This cover keeps rain off a motor, upright or level, and carries an angle sensor and a socket block. Zero is the underside of the motor's round base plate, on its axis.

- Plate: 93.95 mm to height 5.5, then 92.2 mm to 13, with an O-ring 89 × 2 at 10 in an 89 mm groove. Four M3 holes enter its rim at height 3, from 0°. A 3 mm pin at the same height, at 245°, reaches a diameter of 97.6.
- Motor: 88 mm flange to 17, body 68 mm. Its circuit board ends at 80 and needs 12 mm above.
- Sensor, seated at height 104, x = −44: three M4 threads at radius 21 (0°, ±55°) and two 4 mm dowels at radius 14 (±62°), 4 mm proud.
- Block: M4 threads at x = 19.5, y = ±9; wires at x = 30.

A pulled cable may twist it with 16 N·m. 120 a year.

At 120 a year a drawn can wouldn't repay its tools, so this one is turned from 6061 and bored from its open end. The walls are 3 mm. The ceiling is 8 mm, so the dowel holes, 5.5 mm deep, stay blind. The sensor and the block are screwed on from inside.

The skirt is bored 94 mm, wider than the O-ring's free 93 mm, so the ring passes the screw holes and the pin's slot without being cut. A cone of 20° then leads it into a 92.3 mm bore, where it is squeezed by 17%. The skirt runs 4 mm below the plate, so on an upright motor water drips off clear of the joint.

A slot drops over the pin and takes the twist: 16 N·m at 48 mm is 333 N, or about 62 MPa where 1.8 mm of the pin bears on the skirt. The band there is 98 mm outside, which leaves the pin's tip just below the surface.

The part in build123d (millimetres):

```python
"""Motor can, its open end down. The underside of the motor's base plate, the brief's zero, lies at z = 77."""

from math import cos, radians, sin
from build123d import *

CLEAR = {2.5: 2.7, 3: 3.4, 4: 4.5, 5: 5.5, 6: 6.6}
LEAD_IN = 0.5  # chamfer on the edges of the skirt's open end
TIGHT = 0.03
SLIP = 0.05
DOWEL, DOWEL_DEPTH, SMALL_PIN = (4, 10), 6, (3, 8)  # diameter and length of the pins; the dowels sit 6 deep in the sensor
MOTOR_Z = 90
PLATE_RIM_TOP = 82.5
CAN_D, CAN_BAND_D, CAN_BORE, CAN_EDGE = 96, 98, 90, 3
CAN_Z, CAN_BAND_Z, CAN_CEILING, CAN_TOP = 73, 106, 173, 181
CAN_SCREW_Z, CAN_SCREWS = 80, 4
SKIRT_BORE = 94
CAN_PIN_ANGLE = 245
BLOCK_SCREWS = [(19.5, -9), (19.5, 9)]
WIRE_X = 30
WIRE_D = 8
CAN_SEAL = 89
SMALL_GLAND_DEPTH = 1.65
CAN_SEAL_BORE = CAN_SEAL + 2 * SMALL_GLAND_DEPTH
SEAL_LEAD = (1.7, 2.3)
SENSOR_OFFSET = 44
BASE_SCREW_R, BASE_SCREW_ANGLES, BASE_DOWEL_R, BASE_DOWEL_ANGLES = 21, (-55, 0, 55), 14, (-62, 62)
HANGING = (Align.CENTER, Align.CENTER, Align.MAX)


def steps(start, *lengths):
    """Half section of a round body from z = start: (d, to z) for a cylinder, (d, d, to z) for a cone."""
    corners, z = [(0, start)], start
    for *diameters, end in lengths:
        corners += [(diameters[0] / 2, z), (diameters[-1] / 2, end)]
        z = end
    with BuildSketch(Plane.XZ) as section:
        Polygon(*dict.fromkeys([*corners, (0, z)]), align=None)
    return section.sketch


def rims(piece, *wanted):
    """The round edges (d, z) of a piece."""
    circles = piece.edges().filter_by(GeomType.CIRCLE)
    return [e for e in circles for d, z in wanted if abs(2 * e.radius - d) < 0.2 and (e.arc_center - (0, 0, z)).length < 0.01]


def polar(r, angle):
    return r * cos(radians(angle)), r * sin(radians(angle))


def level(z):
    return Pos(0, 0, z)


def down(z, centres):
    """Places for holes or screws that go down from the level z."""
    return [Pos(x, y, z) for x, y in centres]


def radial(d, z, count, start=0):
    """Places for holes or screws that go in from the diameter d."""
    return [Rot(0, 0, start + 360 * k / count) * Pos(d / 2, 0, z) * Rot(0, 90, 0) for k in range(count)]


def pin_seat(d=DOWEL[0] - TIGHT, depth=DOWEL_DEPTH):
    """A blind reamed hole at the current locations."""
    Cylinder(d / 2, depth + 1, align=HANGING, mode=Mode.SUBTRACT)
    Cylinder(d / 2 - 0.1, depth + 1.5, align=HANGING, mode=Mode.SUBTRACT)


BASE_HOLES = [polar(BASE_SCREW_R, a) for a in BASE_SCREW_ANGLES]
CAN_HOLES = BLOCK_SCREWS + [(x - SENSOR_OFFSET, y) for x, y in BASE_HOLES]
BASE_DOWELS = [polar(BASE_DOWEL_R, a) for a in BASE_DOWEL_ANGLES]
CAN_DOWELS = [(x - SENSOR_OFFSET, y) for x, y in BASE_DOWELS]
CAN_SLOT_TOP = CAN_SCREW_Z + 2

with BuildPart() as can:
    revolve(steps(CAN_Z, (CAN_BAND_D, CAN_BAND_Z - 1), (CAN_BAND_D, CAN_D, CAN_BAND_Z), (CAN_D, CAN_TOP)))
    revolve(steps(CAN_Z, (SKIRT_BORE, PLATE_RIM_TOP), (SKIRT_BORE, CAN_SEAL_BORE, PLATE_RIM_TOP + SEAL_LEAD[1]), (CAN_SEAL_BORE, MOTOR_Z), (CAN_BORE, CAN_CEILING)), mode=Mode.SUBTRACT)
    fillet(rims(can, (CAN_D, CAN_TOP)), CAN_EDGE)
    chamfer(rims(can, (CAN_BAND_D, CAN_Z), (SKIRT_BORE, CAN_Z)), LEAD_IN)
    with Locations(down(CAN_TOP, CAN_HOLES)):
        Hole(CLEAR[4] / 2, CAN_TOP - CAN_CEILING)
    with Locations(down(CAN_TOP, CAN_DOWELS)):
        pin_seat(DOWEL[0] + SLIP, DOWEL[1] - DOWEL_DEPTH)
    with Locations((WIRE_X, 0, CAN_TOP)):
        Hole(WIRE_D / 2, CAN_TOP - CAN_CEILING)
    with Locations(radial(CAN_BAND_D, CAN_SCREW_Z, CAN_SCREWS)):
        Hole(CLEAR[3] / 2, CAN_D / 8)
    with Locations(level(CAN_SLOT_TOP)), PolarLocations(SKIRT_BORE / 2, 1, CAN_PIN_ANGLE):
        Box(CAN_D / 8, SMALL_PIN[0] + SLIP, CAN_SLOT_TOP - CAN_Z, align=HANGING, mode=Mode.SUBTRACT)

result = can.part
```
